- Carries the outer bearing of a mower's track-drive shaft, close to the sprocket.
- Datum: the outer face of a 3 mm side plate, with a 60.3 mm hole on the shaft's axis. Behind the plate a gearbox offers four M8 threads on an 85 mm circle; the same screws hold both.
- Bearing 25 x 52 x 15 mm, inner face 30 mm from the datum. The gearbox locates the shaft endwise, so the bearing must be free by 0.5 mm each way.
- The shaft has a 32 mm collar up to the bearing.
- Radial load at the bearing: 1.9 kN at peak pull.
- From 17 mm out, a rubber track runs round the axis at 74 mm radius. The sprocket's hub, 38 mm across, enters the outer end and widens beyond 54 mm.
- Mud, water; 600 a year.

Every surface but the screw holes is round about one axis, so this is a lathe part. It needs 100 mm bar and loses most of it as chips. In 6061-T6 that cuts quickly, and the blank weighs about 1.2 kg against 3.4 in steel.

A 60 mm spigot, 2.5 mm long, centres it in the plate without touching the gearbox behind. The flange is 100 x 8 mm with four 9 mm holes. The body is 66 mm across, which leaves 3 mm beside the M8 heads.

The 52 mm seat begins at 29.5 mm and a circlip groove at 45.5 mm, so the 15 mm bearing floats 0.5 mm each way. The wall is 7 mm at the seat and 5.5 mm over the groove. Further in, a 46 mm bore clears the collar and leaves a 3 mm shoulder. The body ends at 52 mm, around the hub's nose, which shields the bearing from grass.

The model, in build123d:

```python
"""Bearing housing."""

import math
from build123d import *

def sin(degrees):
    return math.sin(math.radians(degrees))


def cos(degrees):
    return math.cos(math.radians(degrees))


CLEAR = {3: 3.4, 4: 4.5, 5: 5.5, 6: 6.6, 8: 9, 10: 11}  # clearance holes
DRIVE_BEARING = (25, 52, 15, 33.6)  # 6205
REDUCER_PCD = 85
HOUSING_D, HOUSING_FLANGE, HOUSING_BODY, HOUSING_L, HOUSING_PILOT, HOUSING_SEAT = 100, 8, 66, 52, 60, 30
BEARING_FLOAT = 0.5  # each way: the reducer locates the shaft


def outline(*points):
    """A closed outline; a third number rounds that corner."""
    stops = []
    for k, point in enumerate(points):
        here, before, after = (Vector(*p[:2]) for p in (point, points[k - 1], points[(k + 1) % len(points)]))
        if len(point) == 2:
            stops.append((here,))
            continue
        u, v, r = (before - here).normalized(), (after - here).normalized(), point[2]
        half = math.acos(u.dot(v)) / 2
        stops.append((here + u * r / math.tan(half), here + (u + v).normalized() * (r / math.sin(half) - r), here + v * r / math.tan(half)))
    edges = []
    for stop, following in zip(stops, stops[1:] + stops[:1]):
        if len(stop) == 3:
            edges.append(Edge.make_three_point_arc(*stop))
        if (stop[-1] - following[0]).length > 1e-6:
            edges.append(Edge.make_line(stop[-1], following[0]))
    face = Face(Wire(edges))
    return face if face.normal_at().Z > 0 else -face


def prism(face, start, end, plane=Plane.XY, mode=Mode.ADD):
    """Extrudes a sketch between two offsets of a plane."""
    return extrude(plane.offset(start) * face, amount=end - start, dir=plane.z_dir, mode=mode)


def disc(d, at=(0, 0)):
    return Face(Wire.make_circle(d / 2, Plane((*at, 0))))


def rod(d, start, end, at=(0, 0), plane=Plane.XY, mode=Mode.ADD):
    return prism(disc(d, at), start, end, plane, mode)


def holes(d, places, start, end, plane=Plane.XY):
    return extrude([plane.offset(start) * disc(d, at) for at in places], amount=end - start, dir=plane.z_dir, mode=Mode.SUBTRACT)


def turned(profile, mode=Mode.ADD):
    """Revolves a profile of (diameter, z) about Z; a third number rounds that corner."""
    return revolve(Plane.XZ * outline(*[(p[0] / 2, *p[1:]) for p in profile]), Axis.Z, mode=mode)


def circle_of(pcd, count=4, first=45):
    return [(pcd / 2 * cos(first + 360 * k / count), pcd / 2 * sin(first + 360 * k / count)) for k in range(count)]


SUB = Mode.SUBTRACT
CLIP_Z, CLIP_GROOVE = HOUSING_SEAT + DRIVE_BEARING[2] + BEARING_FLOAT, (55, 2.15)  # DIN 472 circlip 52 x 2
HOUSING_OUTSIDE = [(HOUSING_PILOT - 1, -2.5), (HOUSING_PILOT, -2), (HOUSING_PILOT, 0), (HOUSING_D, 0), (HOUSING_D, HOUSING_FLANGE), (HOUSING_BODY, HOUSING_FLANGE), (HOUSING_BODY, HOUSING_L - 1), (HOUSING_BODY - 2, HOUSING_L)]
HOUSING_INSIDE = [(DRIVE_BEARING[1] + 2, HOUSING_L), (DRIVE_BEARING[1], HOUSING_L - 1), (DRIVE_BEARING[1], HOUSING_SEAT - BEARING_FLOAT), (46, HOUSING_SEAT - BEARING_FLOAT), (46, -2.5)]

with BuildPart() as housing:
    turned(HOUSING_OUTSIDE + HOUSING_INSIDE)
    rod(CLIP_GROOVE[0], CLIP_Z, CLIP_Z + CLIP_GROOVE[1], mode=SUB)
    holes(CLEAR[8], circle_of(REDUCER_PCD), 0, HOUSING_FLANGE)

result = housing.part
```
